- Two a year; each robot has one on this side.
- Job: the lens of a blue signal light on the right front of a guard robot's rounded body.
- It sits in a pocket of the painted nylon shell: a slot with round ends, 17.6 mm wide, about 142 long and bowed by 4 mm.
- The slot climbs from 22 degrees off the front at 474 mm height to 41 degrees at 541 mm.
- The pocket's flat floor lies 15 mm under a mean plane through the slot. Around it the shell's surface curves both ways.
- On the floor lies a blue LED strip, 10 mm wide and 2 thick, 1 W, with the same bow and round ends.
- Its leads pass through an 8 mm hole in the floor, halfway along the slot. The slot bows downward, so the hole's middle lies 4 mm above the slot's centreline.
- It should look like part of the body and keep rain off the LEDs.
- Outdoors, in sun and rain.

The lens must let blue light through and follow a doubly curved skin. A moulded lens would need a tool for two pieces a year. It is printed in blue-tinted resin, which needs none. Bare, such resin yellows and turns brittle in the sun, so the front and the sides, which stand proud of the shell, get a clear lacquer that blocks UV and lets blue light through. At about 0.05 mm it fits the gap round the lens. The back is masked and stays bare for the glue.

Its outline is the pocket's, less 0.3 all round: 17 wide and about 141 long, with the same bow. The front is a copy of the shell's own surface, 1.5 further out, so the strip stands evenly proud along its whole length.

The back is flat and rests on the pocket's floor. A recess 3 deep, set in by 2.5 from the edge, takes the LED strip with 1 mm to spare above and at its sides. The rim of 2.5 that remains is the bonding face. Glued all round, it is also meant to shut the rain out, without screws or a gasket. For that the rim needs floor under its whole width. 4 mm above the slot's centreline, the hole for the leads reaches 2 mm under the upper rim and leaves only 0.5 mm of it to bond, just where rain runs down. So the shell's designer is asked to move that hole 4 mm down before the shell is made, onto the centreline, where it lies 2 mm clear of the rim on both sides. Until it has moved, the bond can't be trusted to keep the rain out.

CAD program (CadQuery, mm):

```python
"""Light strip right."""

import math
import cadquery as cq

Z = cq.Vector(0, 0, 1)
BASE = [(225, 338, -398, 545, 2, 3.5, 0), (270, 337, -390, 540, 2, 3.5, 0), (370, 335, -362, 520, 2, 3.5, 0), (450, 333, -343, 490, 2, 3.4, 0), (520, 330, -328, 440, 2.1, 3.2, 0),
        (560, 323, -317, 395, 2.1, 3, 0), (600, 299, -299, 335, 2.1, 2.5, 0), (650, 265, -267, 262, 2, 2, 0)]
STRIP_ENDS, STRIP_WIDTH, STRIP_DEPTH, STRIP_BOW = ((41, 541), (22, 474)), 17, 15, 4


def polar(r, degrees):
    return r * math.cos(math.radians(degrees)), r * math.sin(math.radians(degrees))


def bisect(values, u):
    """How many of the rising values are at most u."""
    return sum(v <= u for v in values)


def running_total(steps):
    """The sums of the steps so far, from 0."""
    run = [0]
    for step in steps:
        run.append(run[-1] + step)
    return run


def row_at(rows, u):
    """The row at u, on curves that pass through the rows and never overshoot."""
    k = min(max(bisect([r[0] for r in rows], u) - 1, 0), len(rows) - 2)
    rate = lambda j, i: (rows[j + 1][i] - rows[j][i]) / (rows[j + 1][0] - rows[j][0])

    def slope(j, i):
        p, q = rate(max(j - 1, 0), i), rate(min(j, len(rows) - 2), i)
        return 2 * p * q / (p + q) if p * q > 0 else 0

    h = rows[k + 1][0] - rows[k][0]
    t = (u - rows[k][0]) / h
    return (u, *((1 + 2 * t) * (1 - t) ** 2 * rows[k][i] + t * (1 - t) ** 2 * h * slope(k, i) + t * t * (3 - 2 * t) * rows[k + 1][i] + t * t * (t - 1) * h * slope(k + 1, i) for i in range(1, len(rows[0]))))


def quadrant(a, b, n, count=9):
    fine = [(a * math.cos(t) ** (2 / n), b * math.sin(t) ** (2 / n)) for t in (math.pi / 2 * (1 - math.cos(math.pi * k / 200)) / 2 for k in range(200))] + [(0, b)]
    run = running_total(math.dist(p, q) for p, q in zip(fine, fine[1:]))
    spots = [(min(bisect(run, s := run[-1] * k / count) - 1, 199), s) for k in range(count + 1)]
    return [tuple(p + (q - p) * (s - run[i]) / (run[i + 1] - run[i]) for p, q in zip(fine[i], fine[i + 1])) for i, s in spots]


def level_ring(row):
    z, half, front, back, n_front, n_back, mid = row
    side = quadrant(half, back - mid, n_back)[::-1] + [(x, -y) for x, y in quadrant(half, mid - front, n_front)[1:]]
    return [cq.Vector(x, mid + y, z) for x, y in side[1:] + [(-x, y) for x, y in side[-2::-1]]]


def hull(ring, rows, way, wall=0, count=14):
    """A smooth solid through the rows. With wall: the room inside it (negative: a skin so far outside)."""
    fine = [row_at(rows, rows[0][0] + (rows[-1][0] - rows[0][0]) * k / 300) for k in range(301)]
    run = running_total(math.hypot(b[0] - a[0], max(abs(v - u) for u, v in zip(a[1:5], b[1:5]))) for a, b in zip(fine, fine[1:]))
    chosen = [fine[min(bisect(run, run[-1] * k / (count - 1) - 1e-9), 300)] for k in range(count)]
    grid = [ring(row) for row in chosen]
    wires = []
    for k, points in enumerate(grid):
        middle, moved = sum(points, cq.Vector()) * (1 / len(points)), []
        for j, p in enumerate(points):
            inward = (points[(j + 1) % len(points)] - points[j - 1]).cross(way).normalized()
            inward = inward * math.copysign(1, inward.dot(middle - p))
            rise = grid[min(k + 1, len(grid) - 1)][j] - grid[max(k - 1, 0)][j]
            moved.append(p + inward * (wall * min(math.hypot(1, rise.dot(inward) / rise.dot(way)), 3)))
        wires.append(cq.Wire.assembleEdges([cq.Edge.makeSpline(moved, periodic=True, parameters=list(range(len(moved) + 1)))]))
    return cq.Solid.makeLoft(wires)


def on_skin(rows, degrees, z):
    """The plane that touches an upright shell so many degrees from its front, looking out."""
    def point(angle, height):
        _, half, front, back, n_front, n_back, _ = row_at(rows, height)
        dx, dy = polar(1, angle - 90)
        depth, n = (-front, n_front) if dy < 0 else (back, n_back)
        r = (abs(dx / half) ** n + abs(dy / depth) ** n) ** (-1 / n)
        return cq.Vector(r * dx, r * dy, height)

    way = (point(degrees + 1, z) - point(degrees - 1, z)).cross(point(degrees, z + 3) - point(degrees, z - 3))
    return cq.Plane(point(degrees, z), Z.cross(way), way)


def base_body(wall=0):
    return hull(level_ring, BASE, Z, wall)


def strip_plane():
    a, b = (on_skin(BASE, *end).origin for end in STRIP_ENDS)
    middle = on_skin(BASE, *((u + v) / 2 for u, v in zip(*STRIP_ENDS)))
    along = (a - b).normalized()
    return cq.Plane((a + b) * 0.5 + middle.zDir * 5, along, middle.zDir - along * middle.zDir.dot(along))


def strip_prism(start, end, play=0):
    """The bowed slot, extruded from start to end along the normal of the strip's plane."""
    plane = strip_plane()
    a, b = (on_skin(BASE, *spot).origin for spot in STRIP_ENDS)
    half = (a - b).Length / 2 + 6 - STRIP_WIDTH / 2
    r = STRIP_WIDTH / 2 + play
    side = math.copysign(1, -plane.yDir.z)
    bow_radius = (half ** 2 + STRIP_BOW ** 2) / (2 * STRIP_BOW)
    dx, dy = r * half / bow_radius, r * (bow_radius - STRIP_BOW) / bow_radius  # from the arc's end out to the slot's corner
    return (
        cq.Workplane(plane)
        .workplane(offset=start)
        .moveTo(-half - dx, side * dy)
        .threePointArc((0, side * (STRIP_BOW + r)), (half + dx, side * dy))
        .threePointArc((half + dy, -side * dx), (half - dx, -side * dy))
        .threePointArc((0, side * (STRIP_BOW - r)), (-half + dx, -side * dy))
        .threePointArc((-half - dy, -side * dx), (-half - dx, side * dy))
        .close()
        .extrude(end - start)
    )


def make_light_strip_left():
    return (
        strip_prism(-STRIP_DEPTH, 20)
        .intersect(cq.Workplane(obj=base_body(-1.5)))  # front and sides get a clear lacquer that blocks UV; the back stays bare for the glue
        .cut(strip_prism(-STRIP_DEPTH - 1, -STRIP_DEPTH + 3, -2.5))
    )


result = make_light_strip_left().mirror("YZ")
```
